Each end of a spraying drone's skid needs something to land on. The skid is a 20 mm aluminium tube, open at its end and free for 160 mm from there, and its axis must stand 14 mm above the floor. The part takes up to 353 N in a hard landing, closes the tube against mud, and must stay on when the drone is dragged, yet come off by hand when worn. It is used on gravel in sun and pesticide; 8,000 are needed a year.

A soft sleeve with a closed end does all of this in one piece. EPDM withstands sun and watery chemicals, and it stretches, so the foot holds by its own grip.

The outside is 28 mm in diameter, which puts the skid's axis at 14 mm and leaves about 4 mm of rubber under the tube. The bore is 19.6 mm, tight on the tube by 0.4 mm. Six ribs stand up to another 0.6 mm into it along the inner half, to grip harder there, while the rest slides on more easily. The mouth opens to 20.8 mm to start on the tube.

The foot is 60 mm long, of which 55 mm are on the skid and 5 mm close its end. Beyond half its length it tapers to 23 mm at the mouth, so that it has no thick edge to catch when dragged. Two shallow grooves run round the outside.

The part in CadQuery (millimetres):

```python
"""Foot. Z runs along the skid's axis, not up from the floor: the closed end's outside is at z = 0, and the skid's end at z = 5."""

import math
import cadquery as cq

DRAFT = 1
LEG_D = 20
FOOT_D, FOOT_L, FOOT_END = 28, 60, 5


def tan(angle):
    return math.tan(math.radians(angle))


def pin(d, start, end, draft=0):
    """A round boss or core of diameter d at start, narrowing by its draft toward end."""
    length = end - start
    return cq.Solid.makeCone(d / 2, d / 2 - length * tan(draft), length, pnt=cq.Vector(0, 0, start))


def make_foot():
    r, bore = FOOT_D / 2, LEG_D / 2 - 0.2
    grooves = [corner for z in (11, 24) for corner in ((r, z - 2), (r - 1.5, z - 0.7), (r - 1.5, z + 0.7), (r, z + 2))]
    body = (
        cq.Workplane("XZ")
        .polyline([(0, 0), (r - 2.5, 0), (r, 2.5), *grooves, (r, 29), (LEG_D / 2 + 1.6, FOOT_L), (LEG_D / 2 + 0.4, FOOT_L), (bore, FOOT_L - 1.5), (bore, FOOT_END), (0, FOOT_END)])
        .close()
        .revolve(360, (0, 0, 0), (0, 1, 0))
    )
    # ribs that grip the skid
    rib = pin(3.2, FOOT_END - 1, 35, draft=DRAFT)
    ribs = cq.Workplane("XY").polarArray(bore + 1, 0, 360, 6).eachpoint(lambda loc: rib.moved(loc))
    return body.union(ribs)


result = make_foot()
```
